A toy's battery case hangs on a wall with 4.4 mm holes at 8 mm pitch, and this is the half against the wall. Datum is the middle of its back, x across, y up, z outward. It holds four AA cells, up to 14.5 × 50.5 mm, side by side and upright, in series, with 0.3 mm sheet contacts at both ends and a 5 mm spring at each minus end. Below the cells it needs room for a 7.4 mm fuse and a 3 mm cord, which leaves downward through a strain relief with a 5 mm waist. An inner lid, the lead cover, shuts these in; it rests at z 8 and is held by two 2.2 mm screws at x ±27.6, y -35.4. The cover is 66 × 85 mm, meets the tray at z 5.5 and has its ceiling at z 18.4. Two hooks on it, at x ±12 and 7.6 mm wide, slide 1.6 mm upward to engage, and an M2 screw at y -35 enters a 3 × 4 mm insert. The loaded case weighs 1.3 N. Build 20,000 a year.

The tray has to locate cells, contacts and cord by itself, so that they are simply pressed or laid in. Moulded ABS does this with ribs, and 1.6 mm walls are enough for a 1.3 N case.

Four pegs at x ±24, y ±32 enter the wall's holes. The cells lie at 14.8 mm steps between low ribs. Each contact stands between posts in front and ribs behind, so the springs can't push it back, and the dividers beside it hold its edges.

The end walls stand up inside the cover. The upper one carries two ledges for the hooks, and the lower one has a 4.5 mm notch that squeezes the strain relief's waist. About 10 mm between the rib behind the lower contacts and that wall takes the fuse and the soldered leads, with two screw bosses for an inner lid.

Blades from the mould's other half reach through the back to form the ledges' undersides, which saves slides.

The hole for the cover's insert is 2.7 mm wide at its mouth and narrows slightly downward, and the insert is pressed in hot. In a hole of 3 mm, as wide as the insert itself, nothing would grip it and the screw couldn't hold the cover.

A cell put in the wrong way round still makes contact, is charged by the other three and can leak or burst. To show the right way, a plus and a minus are sunk 0.3 mm into the floor at the ends of each cell's bed, with the plus down, up, down and up from the left.

CAD program (CadQuery, mm):

```python
"""Battery tray."""

from math import radians, tan
import cadquery as cq

PITCH = 8
HOLE = 4.4
PEG, PEG_LENGTH, LEAD_IN = HOLE - 0.06, 3.1, 0.4
LAND_SPAN, LAND_WIDTH, LAND_LENGTH = HOLE + 0.06, 0.8, 1.2
DRAFT = 1
LEAN = 3
SMALL_BOSS = 4.8
SMALL_PILOT = 1.7
PACK_WIDTH, PACK_LENGTH, PACK_HEIGHT, PACK_SEAM, PACK_WALL = 66, 85, 20, 5.5, 1.6
PACK_FRONT_R, PACK_BACK_R, PACK_INSET = 9, 4.5, 0.6
PACK_PEGS = [(x, y) for x in (-3 * PITCH, 3 * PITCH) for y in (-4 * PITCH, 4 * PITCH)]
PACK_CEILING, END_WALL_Y = PACK_HEIGHT - PACK_WALL, PACK_LENGTH / 2 - PACK_INSET - PACK_WALL / 2
PACK_LIP = (1, 48, 2)  # thick, long, high: inside each long seam
PACK_BOSS = 6.6
PACK_BOSS_Y = 35
PACK_BOSS_Z = 13.4
INSERT = (3, 4)
HOOK_XS, HOOK_WIDTH, HOOK_THICK, HOOK_BITE = (-12, 12), 7.6, 1.8, 1.6
LEDGE_Y, LEDGE_Z = 38.2, PACK_CEILING - 0.1 - HOOK_THICK
CELL_LENGTH = 50.3
CELL_STEP = 14.8
CELL_XS = [(k - 1.5) * CELL_STEP for k in range(4)]
CELL_WAYS = (-1, 1, -1, 1)  # the end, along y, that is plus
MARK_LENGTH, MARK_WIDTH, MARK_DEPTH, MARK_Y = 5, 1.2, 0.3, 22  # polarity marks
CONTACT_THICK, CONTACT_HEIGHT, CONTACT_WIDTH, CONTACT_HOLE = 0.3, 14.4, 13.2, 1.6
BARB = 0.25
DIMPLE_D, DIMPLE_HEIGHT = 2.2, 0.8  # meets a cell's plus, or centres a spring
SPRING_FITTED = 5
CONTACT_FACE = (DIMPLE_HEIGHT + CELL_LENGTH + SPRING_FITTED) / 2
CONTACT_Y = CONTACT_FACE + CONTACT_THICK
BACKING, PARTITION, PARTITION_HEIGHT = 1, 1.2, 13.4
FUSE_D = 7.4
FUSE_THICK = 3
FUSE_PITCH = 5.1
FUSE_WIRE = 0.5
FUSE_REACH = 7
CORD_X = -10
CORD_Z = 10
RELIEF_WAIST = 5
RELIEF_NOTCH = RELIEF_WAIST - 0.5  # squeezes the waist
EAR_X = 27.6
EAR_Z = 8
GUARD_YS = (PACK_WALL / 2 + 0.4 - END_WALL_Y, -CONTACT_Y - BACKING - PARTITION - 0.3)
GUARD_SCREWS = [(way * EAR_X, sum(GUARD_YS) / 2) for way in (1, -1)]


def turned(*profile):
    """A solid of revolution about z, from (radius, z) corners."""
    return cq.Workplane("XZ").polyline(profile).close().revolve(360, (0, 0, 0), (0, 1, 0))


def post(diameter, root, tip, draft=DRAFT):
    """A drafted post of that diameter at the height root, narrowing to the height tip."""
    return turned((0, root), (diameter / 2, root), (diameter / 2 - abs(tip - root) * tan(radians(draft)), tip), (0, tip))


def rib(width, length, places, root, tip):
    """A drafted rib on a floor, at each of the places."""
    return (
        cq.Workplane("XY", origin=(0, 0, root))
        .pushPoints(places)
        .rect(width, length)
        .extrude(tip - root, taper=DRAFT / 2)
    )


def peg(length=PEG_LENGTH, diameter=PEG):
    """Along z, with its two lands on y."""
    r, land = diameter / 2, min(LAND_LENGTH, length - 2 * LEAD_IN)
    lands = turned(
        (0, -0.5), (LAND_SPAN / 2, -0.5), (LAND_SPAN / 2, land), (r - 0.02, land + LEAD_IN), (0, land + LEAD_IN)
    ).intersect(cq.Workplane("XY").box(LAND_WIDTH, 2 * HOLE, 2 * HOLE))
    return lands.union(turned((0, -0.5), (r, -0.5), (r, length - LEAD_IN), (r - LEAD_IN, length), (0, length)))


def trough(width, length, seam, end, radius, draft=DRAFT):
    """One half of a housing, drafted from its seam, with its two long edges rounded."""
    return (
        cq.Workplane("XY", origin=(0, 0, seam))
        .rect(width, length)
        .extrude(end - seam, taper=draft)
        .faces(">Z" if end > seam else "<Z")
        .edges("|Y")
        .fillet(radius)
    )


def battery_tray_room():
    return trough(PACK_WIDTH - 2 * PACK_WALL, PACK_LENGTH + 2, PACK_SEAM, PACK_WALL, PACK_BACK_R - PACK_WALL)


def under_cover(gap=0):
    """The room under the cover's shell, less a gap."""
    return trough(PACK_WIDTH - 2 * (PACK_WALL + gap), PACK_LENGTH + 2, PACK_SEAM, PACK_CEILING - gap, PACK_FRONT_R - PACK_WALL, draft=LEAN)


def cord_notch(bottom):
    height, half = bottom - CORD_Z, RELIEF_NOTCH / 2
    waist = half - height * tan(radians(1))
    return (
        cq.Workplane("XZ", origin=(CORD_X, -PACK_LENGTH / 2, CORD_Z))
        .circle(half)
        .extrude(-2 * PACK_WALL)
        .polyline([(-waist, 0), (waist, 0), (half, height), (-half, height)])
        .close()
        .extrude(-2 * PACK_WALL)
    )


def before_ledges(gap=0):
    """All that lies before the ledges' leaning fronts."""
    return (
        cq.Workplane("XY")
        .box(PACK_WIDTH, PITCH, 3 * PACK_HEIGHT)
        .translate((0, -PITCH / 2, 0))
        .rotate((0, 0, 0), (1, 0, 0), -LEAN)
        .translate((0, LEDGE_Y - gap, PACK_CEILING))
    )


def hook_pockets():
    """The room under each ledge, open through the back."""
    return rib(HOOK_WIDTH + 0.9, 2 * HOOK_BITE + 0.7, [(x, LEDGE_Y) for x in HOOK_XS], 0, LEDGE_Z).cut(before_ledges(0.02))


def root_fillet(length, y, way):
    """The fillet between the tray's floor and the face at y of a cross wall, on the side that way."""
    r = PACK_WALL / 2
    round_ = cq.Workplane("YZ", origin=(-length / 2, y + way * r, PACK_WALL + r)).circle(r).extrude(length)
    return (
        cq.Workplane("XY")
        .box(length, 1.5 * r, 1.5 * r)
        .translate((0, y + way * r / 4, PACK_WALL + r / 4))
        .cut(round_)
    )


def contact_width(cells):
    return CONTACT_WIDTH + (cells - 1) * CELL_STEP


def contact_holes(cells):
    """Pilot holes along the top edge; a lead is soldered into one."""
    return [(way * (contact_width(cells) / 2 - 1.8), CONTACT_HEIGHT - CONTACT_HOLE) for way in (1, -1)]


LEAD_HOLE_X, LEAD_HOLE_Z = contact_holes(1)[0][0], PACK_WALL + contact_holes(1)[0][1]
FUSE_AT = (CELL_XS[0] + LEAD_HOLE_X - FUSE_PITCH / 2, -CONTACT_Y - FUSE_REACH, LEAD_HOLE_Z - (CONTACT_HOLE - FUSE_WIRE) / 2 + 0.02)

wall_y, post_y = CONTACT_Y + BACKING + PARTITION / 2, CONTACT_FACE - 0.6
lip, lip_length, lip_height = PACK_LIP
tray = trough(PACK_WIDTH, PACK_LENGTH, PACK_SEAM, 0, PACK_BACK_R).cut(battery_tray_room())

# the end walls and two lips stand inside the cover
for way in (1, -1):
    y, x = way * END_WALL_Y, way * (PACK_WIDTH / 2 - PACK_WALL - 0.15 - lip / 2)
    tray = (
        tray.union(rib(PACK_WIDTH - 3 * PACK_WALL - 3, PACK_WALL + 0.4, [(0, y)], PACK_WALL, PACK_SEAM))
        .union(trough(PACK_WIDTH - PACK_WALL, PACK_WALL + 0.4, PACK_SEAM, 1, PACK_BACK_R - 1).translate((0, y, 0)))
        .union(
            trough(PACK_WIDTH, PACK_WALL + 0.2, PACK_SEAM, PACK_HEIGHT, PACK_WALL)
            .translate((0, y, 0))
            .intersect(under_cover(0.1))
        )
        .union(rib(lip + 0.5, lip_length + 0.2, [(x + way * 0.2, 0)], 2, PACK_SEAM))
        .union(rib(lip, lip_length, [(x, 0)], PACK_SEAM, PACK_SEAM + lip_height))
        .union(root_fillet(PACK_WIDTH - 2 * PACK_BACK_R, y - way * (PACK_WALL / 2 + 0.18), -way))
    )
tray = tray.cut(cord_notch(PACK_HEIGHT))

# two ledges take the cover's hooks
ledges = rib(HOOK_WIDTH + 3.6, 2 * (END_WALL_Y - LEDGE_Y), [(x, LEDGE_Y) for x in HOOK_XS], 1, PACK_CEILING - 0.1)
tray = tray.union(ledges.cut(before_ledges())).cut(hook_pockets())

# each contact stands between ribs behind its dimples and posts before its edges, and its barbs bite into the dividers
for way, dividers in ((1, (-2, 0, 2)), (-1, (-2, -1, 1, 2))):
    backing_y = way * (CONTACT_Y + (BACKING + 0.6) / 2)
    backings = [(x + side * (DIMPLE_D / 2 + DIMPLE_HEIGHT), backing_y) for x in CELL_XS for side in (1, -1)]
    tray = (
        tray.union(rib(4 * CELL_STEP + 0.8, PARTITION, [(0, way * wall_y)], 1, PARTITION_HEIGHT))
        .union(rib(1.2, BACKING + 0.6, backings, 1, PARTITION_HEIGHT))
        .union(rib(3.6, 1.2, [(k * CELL_STEP, way * post_y) for k in (-1, 0, 1)], 1, PACK_SEAM + 1))
        .union(rib(2.2, 1.2, [(side * (2 * CELL_STEP - 0.7), way * post_y) for side in (1, -1)], 1, PACK_SEAM + 1))
        .union(
            rib(
                CELL_STEP - CONTACT_WIDTH - 2 * BARB + 0.16,
                wall_y - post_y,
                [(k * CELL_STEP, way * (wall_y + post_y) / 2) for k in dividers],
                1,
                PACK_SEAM + 0.5,
            )
        )
    )
tray = tray.union(rib(1.2, CELL_LENGTH - 10, [(k * CELL_STEP, 0) for k in (-1, 0, 1)], 1, 6))

# a plus and a minus are sunk in the floor at the ends of each cell's bed
minuses = [(x, side * MARK_Y) for x in CELL_XS for side in (1, -1)]
pluses = [(x, way * MARK_Y) for x, way in zip(CELL_XS, CELL_WAYS)]
tray = tray.cut(rib(MARK_LENGTH, MARK_WIDTH, minuses, PACK_WALL, PACK_WALL - MARK_DEPTH))
tray = tray.cut(rib(MARK_WIDTH, MARK_LENGTH, pluses, PACK_WALL, PACK_WALL - MARK_DEPTH))

# a rest for the fuse, and bosses for the cover's insert and the lead cover's screws
tray = tray.union(rib(1.4, FUSE_D - 1, [(FUSE_AT[0], FUSE_AT[1] - 2)], 1, FUSE_AT[2] - FUSE_THICK / 2))
tray = tray.union(post(PACK_BOSS, PACK_WALL, PACK_BOSS_Z).translate((0, -PACK_BOSS_Y, 0)))
for x, y in GUARD_SCREWS:
    tray = tray.union(post(SMALL_BOSS, 1, EAR_Z).translate((x, y, 0)))
# narrower than the insert, which is pressed in hot
tray = tray.cut(post(INSERT[0] - 0.3, PACK_BOSS_Z, PACK_WALL + 1, DRAFT / 2).translate((0, -PACK_BOSS_Y, 0)))
for x, y in GUARD_SCREWS:
    tray = tray.cut(post(SMALL_PILOT + 0.1, EAR_Z, PACK_WALL, DRAFT / 2).translate((x, y, 0)))
for x, y in PACK_PEGS:
    tray = tray.union(peg().rotate((0, 0, 0), (1, 0, 0), 180).translate((x, y, 0)))

result = tray
```
